- The end of a vacuum nozzle that touches the component. Pick face at z = 0, the nozzle behind it toward +z; mm.
- Components: up to 0.3 g, flat tops from 3 across, some with steel in them, which must not cling. Sideways acceleration 50 m/s², friction 0.3, margin at least twofold.
- Vacuum: 80 kPa below ambient.
- Sits on a hardened tube end, Ø2.02 outside and Ø1.4 inside, which reaches forward to z = 2.7 and has a lead-in taper over its first 0.3. The joint must seal, and conduct static away.
- A loose collar's front face is at z = 6.4; the tip holds it there against 1.5 N.
- For at least 5 behind the face, stay within the smallest component's outline.
- Crashes: 50 N axially, 20 N sideways at the face.
- A camera looks up at it under bright light. Wiped with alcohol each shift.
- 5,000 a year.

Steel-bearing components rule out a magnetic tip, so it is 304 stainless, turned from bar and blackened against glare.

The mouth is Ø1.5: 1.77 mm² × 0.08 MPa = 0.14 N, about 2.8 times what the component needs. At Ø1.2 the margin would drop below two. Outside it is Ø2.7, inside the 3 mm outline, which leaves a flat ring 0.6 wide. The length of 6.4 reaches back to the collar.

A press fit conducts: the socket is reamed to Ø2, 0.02 under the tube end. That is 1% on diameter, so the 0.35 wall yields; soft 304 allows this where a hard steel could crack. The grip is about 260 × 0.35/1.0 = 91 MPa, or roughly 290 N at friction 0.15 over the 3.4 of tube behind its taper, against 50 N. It is to be tested.

The socket is reamed 4 deep for 3.7 of tube, so the tube never bottoms. The Ø1.9 drill goes to 4.6 first, to give the reamer room.

The model, in OpenSCAD:

```openscad
// Tip. z = 0 is the face that takes the component.

$fn = 96;

TIP_D = 2.7;
TIP_L = 6.4;
MOUTH_D = 1.5;
SOCKET_D = 2;  // reamed
SOCKET_L = 4;
SOCKET_DRILL_D = 1.9;
SOCKET_DRILL_L = 4.6;
SOCKET_CHAMFER = 0.05;
DRILL_POINT = 140;
eps = 0.01;

// The room that a drill leaves, from z = 0 upward.
module drilled(d, depth) {
    rotate_extrude()
        polygon([
            [0, -eps],
            [d / 2, -eps],
            [d / 2, depth],
            [0, depth + d / 2 / tan(DRILL_POINT / 2)]
        ]);
}

// The reamed socket with its chamfered rim, from z = 0 upward.
module socket() {
    translate([0, 0, -eps])
        cylinder(d = SOCKET_D, h = SOCKET_L + eps);
    translate([0, 0, -eps])
        cylinder(
            r1 = SOCKET_D / 2 + SOCKET_CHAMFER + eps,
            r2 = SOCKET_D / 2 - eps,
            h = SOCKET_CHAMFER + 2 * eps
        );
}

difference() {
    cylinder(d = TIP_D, h = TIP_L);
    translate([0, 0, -eps])
        cylinder(d = MOUTH_D, h = TIP_L + 2 * eps);
    translate([0, 0, TIP_L])
        rotate([180, 0, 0]) {
            drilled(SOCKET_DRILL_D, SOCKET_DRILL_L);
            socket();
        }
}
```
